Two arms hold an iron rest, and the loaded tray that lies on it, behind the heel of an ironing board. Datum: the stand's fixed axle, 8 mm across, which passes through the arm.

- Join, on the inner side, the end of a cross tube 40 mm long (heel to nose) and 20 mm high, centred 3 mm above the axle.
- Bear the rest's flat underside, 13 mm above the axle.
- Hold the rest with two tapping screws 4.2 × 16, heads 8 mm across, 67 and 114 mm behind the axle, driven from below.
- Carry 35 N down, acting 315 mm behind the axle.
- Fit in 17 mm between the cross tube's end and a turning leg, with a 1.6 mm washer.
- Folded, another leg lies 8.4 mm below the axle, and a foot tube starts 133 mm behind it.
- Steam and condensation; 200,000 a year.

A straight box tube fits the slot between cross tube and leg. I take 15 by 20 mm with a 1 mm wall in S235: 15 mm plus the washer leaves 0.4 mm of play in the 17 mm, and 20 mm of height leaves 1.4 mm over the folded leg.

The screws set the holes. Each has a 5.5 mm hole in the upper wall and a 9 mm one in the lower, so the head passes inside and clamps only the upper wall. Clamping through both would squash the tube. The weakest section is at the first screw: 35 N × 248 mm = 8.7 N m, about 44 MPa with the holes taken out.

The axle's hole is 8.4 mm, 3 mm below the tube's middle. The arm runs from 23 mm ahead of the axle, past the cross tube's edge so that a weld can go all round, to 122 mm behind it, 11 mm short of the folded foot. It is sawn square and drilled in a jig. Steam would rust bare S235, so the arm is dip-painted once it is welded; the open ends let the paint into the bore, and water out.

The model, in FreeCAD:

```python
"""Rest arm. The screws' heads pass through the lower wall and clamp the upper one.

x runs across, y from heel to nose, z up. The origin lies on the tube's centre line, 45 mm behind the axle and 3 mm above it.
AXLE_Z, RAIL_Z and ARM_Z are heights from the face of the board's deck; RAIL_Z is the arm's top.
"""

import FreeCAD as App
import Part
from FreeCAD import Vector

PIVOT_Y = 45
AXLE_Z = -37
AXLE_HOLE = 8.4
RAIL_Z = -24
ARM_W = 15
ARM_H = 20
BOX_WALL = 1
BOX_R = 2
ARM_FROM = -77
ARM_TO = 68
ARM_Z = RAIL_Z - ARM_H / 2
SCREW_YS = (-22, -69)
ARM_HOLE = 5.5
HEAD_HOLE = 9


def rounded_bar(width, height, radius):
    bar = Part.makeBox(
        width, ARM_TO - ARM_FROM, height, Vector(-width / 2, ARM_FROM, -height / 2)
    )
    long_edges = [e for e in bar.Edges if e.BoundBox.YLength > 1]
    return bar.makeFillet(radius, long_edges)


def box_tube(width, height):
    bore = rounded_bar(width - 2 * BOX_WALL, height - 2 * BOX_WALL, BOX_R - BOX_WALL)
    return rounded_bar(width, height, BOX_R).cut(bore)


screw_holes = [Part.makeCylinder(ARM_HOLE / 2, ARM_H, Vector(0, y, 0)) for y in SCREW_YS]
head_holes = [Part.makeCylinder(HEAD_HOLE / 2, ARM_H, Vector(0, y, -ARM_H)) for y in SCREW_YS]
axle_hole = Part.makeCylinder(
    AXLE_HOLE / 2, 2 * ARM_W, Vector(-ARM_W, PIVOT_Y, AXLE_Z - ARM_Z), Vector(1, 0, 0)
)

result = box_tube(ARM_W, ARM_H)
for hole in screw_holes + head_holes + [axle_hole]:
    result = result.cut(hole)
Part.show(result)
```
